- Lower deck of a 1.3 kg quadcopter. It carries the battery, the power electronics and a 1 kg payload slung below.
- Datum: drone centre, x sideways, y toward the tail.
- Side bars of the frame lie on its top face from x = ±47.5 outward, with 3.1 mm pegs at (±54, ±20). From x = ±60.3 outward they also reach down past its edges, between y = -23 and 23.
- Frame screws M2.5 at (±52.0, ±38.5) and (±38.5, ±52.0).
- Speed controller below: M3 posts at (±21.6, 67), (0, 45.4) and (0, 88.6).
- Power module: M3 at (-36, -42) and (-36, 10). Battery stop: M3 at (0, -63.5).
- Battery 44 mm wide and 320 g, held by a 16 x 1 mm strap at y = 12.
- Motor leads pass down near (±33, 32). A screw with a 6 mm head is fitted from below at (-9, 41.5).
- Hard landings load everything at five times its weight.
- Dry outdoor use; 300 a year.

Battery and payload together weigh 1.32 kg, which is 65 N in a hard landing. It pulls the plate away from the bars, so the frame screws carry it. If all of it sits midway between the outer ones, 104 mm apart, the moment is 1,690 N mm. Counting only 60 mm of the plate's width, 1.6 mm FR4 sees about 66 MPa, far below its strength, so standard board stock will do. It also insulates under the power electronics, and the outline and every hole come from one drilling and routing program.

The plate is 120 mm wide under the side bars and narrows to a 54 mm tail, just enough for the speed controller's posts. Frame screws get 2.7 mm holes and M3 screws 3.2 mm. The peg holes are 3.5 mm, 0.4 mm over the pegs, which only steady the bars during assembly; the frame screws, with 0.2 mm of play, set the plate's place and clamp it. Two 3 x 19 mm slots, 45 mm apart, bring the strap down close beside the battery. Rounded 16 x 20 mm windows pass the motor leads, and a 7 mm hole lets the 6 mm screw head and its key through.

The payload has four 3.2 mm holes of its own round the drone's centre, at (±30, -46) and (±30, 16). The spare holes, ten of 2.5 mm, all lie at y = -30 or further forward, and 1 kg hung there would drag the nose down with at least 0.29 N m. The rear pair lies ahead of the lead windows, so that the payload's mount doesn't pinch the motor leads. M3 x 6 button-head screws, put in from above with thread-locker before the power module is fitted, hold four 10 mm standoffs under the plate. The payload is screwed to these from below, up to 5 mm deep, with its weight at the drone's centre. They keep it clear of the strap and of the power module's screw ends, which reach 4.8 mm below the plate.

The model, in CadQuery:

```python
"""Bottom plate."""

import math
import cadquery as cq

BOARD = 1.6
ROTORS = [("front right", 225, 1, 75), ("rear left", 45, 1, -108), ("front left", 315, -1, -73), ("rear right", 135, -1, 115)]
ROOT_SCREW_R = 64
FOOT_SCREW_Y = 9.5
BOTTOM_OUTLINE = [(14.5, -67, 0.5), (14.5, -53.5, 2), (19, -53.5, 2), (19, -67, 0.5), (40, -67, 1), (40.5, -55.5, 3), (60, -39, 3), (60, 39, 3), (40.5, 55.5, 3), (27, 58, 4), (27, 95, 4)]
STOP_Y = -63.5
BRACKET_PEGS = [(54, -20), (54, 20)]
BRACKET_PEG_HOLE = 3.5
STRAP_Y, STRAP_W, STRAP_T = 12, 16, 1
LEAD_SLOT = (33, 32)  # motor leads go down here
BATTERY = (44, 116, 25)
ESC_Y = 67
ESC_HOLES = 30.5
POWER_AT = (-36, -16)
POWER_HOLES = [(0, -26), (0, 26)]
MAST_AT = (-9, 41.5)
MAST_KEY_HOLE = 7  # in the bottom plate, for the mast's screw and its key
PAYLOAD_HOLES = [(30, -46), (30, 16)]  # on both sides, for the payload's standoffs; ahead of the motor leads


def outline(points, thickness):
    """A plate through corners (x, y, radius)."""
    body = cq.Workplane("XY").polyline([p[:2] for p in points]).close().extrude(thickness)
    for x, y, radius in points:
        body = body.edges(cq.selectors.NearestToPointSelector((x, y, thickness / 2))).fillet(radius)
    return body


def symmetric(half):
    return [*half, *[(-p[0], *p[1:]) for p in reversed(half) if p[0]]]


def both_sides(points):
    return [(side * x, y) for side in (-1, 1) for x, y in points]


def polar(radius, degrees):
    return radius * math.cos(math.radians(degrees)), radius * math.sin(math.radians(degrees))


def root_holes(y):
    """Where the four arms' pairs of root screws fall in the plan."""
    return [
        (cq.Location((0, 0, 0), (0, 0, 1), angle) * cq.Location((ROOT_SCREW_R, side * y, 0))).toTuple()[0][:2]
        for _, angle, _, _ in ROTORS
        for side in (-1, 1)
    ]


def windows(points, width, height, radius):
    """Cutters for rounded rectangular openings."""
    return cq.Workplane("XY").pushPoints(points).rect(width, height).extrude(BOARD).edges("|Z").fillet(radius)


ESC_POSTS = [(x, ESC_Y + y) for x, y in (polar(ESC_HOLES / math.sqrt(2), 90 * k) for k in range(4))]
POWER_POSTS = [(POWER_AT[0] + x, POWER_AT[1] + y) for x, y in POWER_HOLES]

plate = (
    outline(symmetric(BOTTOM_OUTLINE), BOARD)
    .cut(windows([(0, -42.5)], 20, 16, 5))
    .cut(windows(both_sides([((BATTERY[0] + STRAP_T) / 2, STRAP_Y)]), 3, STRAP_W + 3, 1))
    .cut(windows(both_sides([LEAD_SLOT]), 16, 20, 3))
)

result = (
    plate.faces(">Z")
    .workplane(origin=(0, 0, 0))
    .pushPoints(root_holes(FOOT_SCREW_Y))
    .hole(2.7)
    .pushPoints([(0, STOP_Y), *ESC_POSTS, *POWER_POSTS, *both_sides(PAYLOAD_HOLES)])
    .hole(3.2)
    .pushPoints(both_sides(BRACKET_PEGS))
    .hole(BRACKET_PEG_HOLE)
    .pushPoints([MAST_AT])
    .hole(MAST_KEY_HOLE)
    .pushPoints(both_sides([(23.5, STOP_Y), (30, STOP_Y), (36.5, STOP_Y), (26, -37), (26, -30)]))
    .hole(2.5)
)
```
